Fixed to a servo motor that stands shaft-down on a robot's turret, this gear drives a 136-tooth wheel of module 2 and 20°, whose axis is 166 mm away and whose teeth lie 88 to 107 mm below the motor's mounting face. The motor's shaft is Ø35 mm and 65 mm long, with a 10 × 8 × 40 mm key and an M8 thread in its end; it gives up to 60 N·m and turns at up to 3,000 rpm. A 70 × 85 × 8 mm lip seal, 7 to 15 mm below the same face, must run on this part and let it pass when the motor is lowered in, the grease-filled room is Ø72 mm and reaches 120 mm below that face, or 146 mm within 12 mm of the motor's axis, and the yearly need is 200.

The centre distance gives the tooth count: 2 × 166 / 2 − 136 = 30. The load at 60 N·m is 60 / 0.03 = 2.0 kN. The teeth are 23 mm wide, from 89 to 112 mm below the motor, and mesh over 18 mm.

Since the shaft ends at 65 mm, the part is a long sleeve with the teeth beyond the shaft. An M8 screw through a Ø9 mm hole in the toothed end pulls it onto the shaft, and a keyway carries the torque. Hole and keyway would let grease past the lip seal to the motor, so a 1 mm bonded sealing washer goes under the screw's head. The head then ends 112 + 1 + 8 = 121 mm below the motor, where the room is 146 mm deep.

The seal shapes the outside. Teeth and nose are both Ø64 mm, so they pass the 70 mm lip clear. A 20° cone then opens the lip gently up to the Ø70 mm track. At 3,000 rpm the track runs at 11 m/s, so it is ground, as is the bore.

A Ø54.5 mm neck, just under the 55 mm root, gives the hob 19 mm to run out. The steel is 16MnCr5, case-hardened for the teeth and the seal's track.

CAD program (CadQuery, mm):

```python
"""Waist pinion."""

import math
import cadquery as cq


def polar(radius, angle):
    return radius * math.cos(math.radians(angle)), radius * math.sin(math.radians(angle))


LEAD_IN = 0.8  # chamfer of bores, spigots and shaft ends
SEAL_LEAD = 20  # degrees, of a lead-in that opens a lip seal; its edge is polished
BACKLASH = 0.12
CLEAR = {3: 3.4, 4: 4.5, 5: 5.5, 6: 6.6, 8: 9, 10: 11, 12: 13.5, 16: 17.5}
HUB_START, KEY_RELIEF = -5, 6

# motor
shaft, reach, key = 35, 65, (10, 8, 40)
keyway_reach = shaft / 2 + {10: 3.3, 6: 2.8}[key[0]]  # DIN 6885

# pinion
hub, nose, lead, end, screw = 70, 64, -32, -70, 8  # at z = lead, the hub's nose begins to widen to the seal's track
module, teeth, low, high = 2, 30, -112, -89


def spun(corners):
    """A body of revolution about Z through corners (radius, z)."""
    return cq.Workplane("XZ").polyline(corners).close().revolve(360, (0, 0), (0, 1))


def toothed(module, teeth, low, high):
    """An involute spur wheel of 20 degrees, a tooth on +X."""
    pitch, pressure = module * teeth / 2, math.radians(20)
    base, root, tip = pitch * math.cos(pressure), pitch - 1.25 * module, pitch + module

    def half(r):
        roll = math.acos(min(base / r, 1))
        return math.degrees((math.pi * module / 2 - BACKLASH) / (2 * pitch) + math.tan(pressure) - pressure - math.tan(roll) + roll)

    radii, step = (root, pitch, tip), 360 / teeth
    wheel = cq.Workplane("XY", origin=(0, 0, low)).moveTo(*polar(root, -half(root)))
    for k in range(teeth):
        up, down = ([polar(r, k * step + way * half(r)) for r in radii] for way in (-1, 1))
        if k:
            wheel = wheel.lineTo(*up[0])
        wheel = wheel.threePointArc(up[1], up[2]).lineTo(*down[2]).threePointArc(down[1], down[0])
    return wheel.close().extrude(high - low)


# a neck for the hob to run out, and a hub that takes the motor's shaft and carries the seal; teeth and nose pass clear of the lip
neck = math.floor(module * (teeth - 2.5)) - 0.5
track = lead + (hub - nose) / 2 / math.tan(math.radians(SEAL_LEAD))
blank = spun([
    (0, low),
    (neck / 2, low),
    (neck / 2, end),
    (nose / 2, end),
    (nose / 2, lead),
    (hub / 2, track),
    (hub / 2, HUB_START - LEAD_IN),
    (hub / 2 - LEAD_IN, HUB_START),
    (0, HUB_START),
])

# the screw's hole, the relief at the keyway's end and the bore for the motor's shaft
bore = spun([
    (0, low),
    (CLEAR[screw] / 2, low),
    (CLEAR[screw] / 2, -reach),
    (keyway_reach + 1.5, -reach),
    (keyway_reach + 1.5, KEY_RELIEF - reach),
    (shaft / 2, KEY_RELIEF - reach),
    (shaft / 2, HUB_START - LEAD_IN),
    (shaft / 2 + LEAD_IN, HUB_START),
    (0, HUB_START),
])

keyway = cq.Workplane("XY", origin=(0, 0, 1 - reach)).box(keyway_reach, key[0], reach - 1, centered=(False, True, False))

result = blank.union(toothed(module, teeth, low, high)).cut(bore).cut(keyway)
```
